- Purpose: a line drum and its gears share one flooded case. This part keeps slack turns of 2 mm line out of the gears and on the drum, and keeps the gears from sliding off.
- Datum: drum axis, front face of the drum's flange z = 0, gears at positive z, y up.
- Drum: flange radius 41.3 mm; hub up to Ø13.2 mm runs through to the gears.
- Gears: z 7.7 to 11.7, on the drum's axis, at (15.9, −13.4) and at (37.1, −31.1).
- Turning screw Ø7 mm at (37.1, −31.1). Sliding sleeve Ø7.6 mm on a fixed rod Ø4 mm at (14, −44.5), reaching z = 11 at the end of a 38 mm stroke.
- Supports with holes for 2 mm thread-forming screws: faces at z 6.9 at (−5.6, 31.5) and (−26.2, −18.4), and at z 7.5 on the middle gear's axis.
- Housing wall: a belt round circles of radius 42.6 at (0, 0), 8.6 at (±16, −43), 15.5 at (37.1, −31.1). Its end wall is at z = 12.
- Only slack line and the gears' faces rub on it. The gear at (37.1, −31.1) is fixed to the screw and passes on its thrust: 31 N at most, from 0.02 N m at a lead of 4 mm without friction. The screw's own seat stops it after 0.8 mm. 10,000 a year.

The line is 2 mm thick, so the gap beside the drum's flange must be well under that. A plate 1.8 mm thick fills the housing's outline with 0.25 mm to spare. From it a ring of 39.6 mm inner radius reaches back to 0.6 mm from the flange, just inside its edge. Low down, where the housing is wider, a loose turn can slip over the edge, but it can't get past the ring toward the hub. So the part as drawn doesn't keep every turn on the drum. Before it is made, it needs ribs outside the ring there, as high as the ring and at most 5 mm apart, wherever the housing and the line guide leave room. A trial with slack line must then show that no turn slips over where the guide needs the gap. The model below still lacks these ribs.

The openings follow what moves through them: Ø13.8 mm for the hub, Ø7.25 mm for the screw, and Ø7.9 mm for the sleeve, which dips through the plate at the end of its stroke. For 32 mm of the 38 mm stroke, though, only the rod stands in that hole. The gap of 1.95 mm is hardly less than the line, and the fixing screws' play of 0.15 mm can open it to 2.1 mm, so a plain hole would let line through to the gears. A collar round it on the gears' side therefore reaches to z = 11.7, which is 0.3 mm from the end wall. It is 1.2 mm thick at its foot and 1 mm at its end, because toward the gears its bore widens and its outside narrows, each by 1° a side: so it leaves the mould, and gives the sleeve no less room than the plate does.

On the gears' side of the plate, two round pads stand 0.6 mm proud, opposite the middle gear and the one on the screw. They lie 0.2 mm from the gears, which so stay in mesh. Three 2 mm screws hold the plate to its supports.

Its one real load is the screw's thrust on the far pad. The plate gives 0.6 mm at most before the screw's own seat stops the screw. Bent that far over the 27.6 mm from the nearest fixing screw, it bears about 5 MPa (1.5 × 2300 MPa × 1.8 × 0.6 / 27.6²), so PC-ABS does, moulded between two plates. A flat on the upper edge, 1 mm from the housing, takes the gate, whose scar would otherwise touch the housing.

The part in CadQuery (millimetres):

```python
"""Gear cover. Shuts the gears off from the tether and keeps them in mesh; its ring closes the gap in front of the drum's flange.

Here the front face of the drum's flange lies at z = 30.5, so every z is 30.5 more than in the brief.
"""

import math
import cadquery as cq

WALL = 2.5
DRAFT = 1
CLEAR = {1.7: 2, 2: 2.3, 2.5: 2.9}
OUTLET_Y = 8
DRUM_WIDTH = 40
CASE_R = 42.6
KEEPER_R = 39.6
KEEPER_GAP = 0.6
GEAR_COVER_Z = 35.6
GEAR_COVER = 1.8
GATE_FLAT = 1
MODULE = 0.8
PINION_TEETH = 17
IDLER_TEETH = 35
WHEEL_TEETH = 34
GEAR_Z = 38.2
TRAIN_ANGLE = -40
TRAVERSE_D = 7
ROD_AT = (14, -44.5)
LID_INSIDE = 42.5  # the housing's end wall
COLLAR = 1.2


def tan(degrees):
    return math.tan(math.radians(degrees))


def polar(r, degrees, about=(0, 0)):
    return about[0] + r * math.cos(math.radians(degrees)), about[1] + r * math.sin(math.radians(degrees))


def belt(circles, z, grow=0):
    """The outline, at height z, of a belt round circles (x, y, r), given counter-clockwise."""
    spans = []
    for (x0, y0, r0), (x1, y1, r1) in zip(circles, circles[1:] + circles[:1]):
        spans.append(math.degrees(math.atan2(y1 - y0, x1 - x0) - math.acos((r0 - r1) / math.hypot(x1 - x0, y1 - y0))))
    outline = cq.Workplane("XY", origin=(0, 0, z))
    for k, (x, y, r) in enumerate(circles):
        come, go = spans[k - 1], spans[k]
        start, middle, end = [polar(r + grow, come + (go - come) % 360 * t, (x, y)) for t in (0, 0.5, 1)]
        outline = outline.lineTo(*start) if k else outline.moveTo(*start)
        outline = outline.threePointArc(middle, end)
    return outline.close()


IDLER_AT = polar(MODULE * (PINION_TEETH + IDLER_TEETH) / 2, TRAIN_ANGLE)
SCREW_AT = polar(MODULE * (PINION_TEETH + 2 * IDLER_TEETH + WHEEL_TEETH) / 2, TRAIN_ANGLE)
CHIN = [(s * 16, -43) for s in (-1, 1)]
CASE = [(0, 0, CASE_R), *((*c, 8.6) for c in CHIN), (*SCREW_AT, 9.8)]  # the room in the case, at its face
TRAY = [*CASE[:3], (*SCREW_AT, 15.5)]  # the room in the lid, which takes the gears
GEAR_COVER_SCREWS = [polar(32, a) for a in (100, 215)]
DRUM_FORE = OUTLET_Y + DRUM_WIDTH / 2
JOURNAL = 4

back, rim_z = GEAR_COVER_Z + GEAR_COVER, DRUM_FORE + WALL + KEEPER_GAP
collar_end = LID_INSIDE - 0.3

plate = belt(TRAY, GEAR_COVER_Z, -0.25).extrude(GEAR_COVER, taper=DRAFT)
gate_flat = (
    cq.Workplane("XY", origin=(0, CASE_R, GEAR_COVER_Z))
    .rect(CASE_R, 2 * GATE_FLAT)
    .extrude(GEAR_COVER)
)  # a flat keeps the gate's scar off the lid
ring = (
    cq.Workplane("XZ")
    .polyline([(KEEPER_R, rim_z), (KEEPER_R + 1.3, rim_z), (KEEPER_R + 1.4, GEAR_COVER_Z), (KEEPER_R - 0.1, GEAR_COVER_Z)])
    .close()
    .revolve(360, (0, 0, 0), (0, 1, 0))
)
bosses = (
    cq.Workplane("XY", origin=(0, 0, back))
    .pushPoints([IDLER_AT, SCREW_AT])
    .circle(10 / 2)
    .extrude(GEAR_Z - 0.2 - back)
)

# a collar keeps line that enters the sleeve's hole from the gears
collar_r, collar_long = (JOURNAL + 3.9 + 2 * COLLAR) / 2, collar_end - back
collar = cq.Solid.makeCone(collar_r, collar_r - collar_long * tan(DRAFT), collar_long, cq.Vector(*ROD_AT, back))
rod_r, rod_long = (JOURNAL + 3.9) / 2, collar_end - GEAR_COVER_Z
rod_hole = cq.Solid.makeCone(
    rod_r, rod_r + rod_long * tan(DRAFT), rod_long, cq.Vector(*ROD_AT, GEAR_COVER_Z)
)  # wider toward the gears

result = (
    plate.cut(gate_flat)
    .union(ring)
    .union(bosses)
    .union(cq.Workplane(obj=collar))
    .cut(cq.Workplane(obj=rod_hole))
    .faces(">Z")
    .workplane(origin=(0, 0, 0))
    .tag("top")
    .hole(13.8)
    .workplaneFromTagged("top")
    .pushPoints([SCREW_AT])
    .hole(TRAVERSE_D + 0.25)
    .workplaneFromTagged("top")
    .pushPoints([IDLER_AT, *GEAR_COVER_SCREWS])
    .hole(CLEAR[2])
)
```
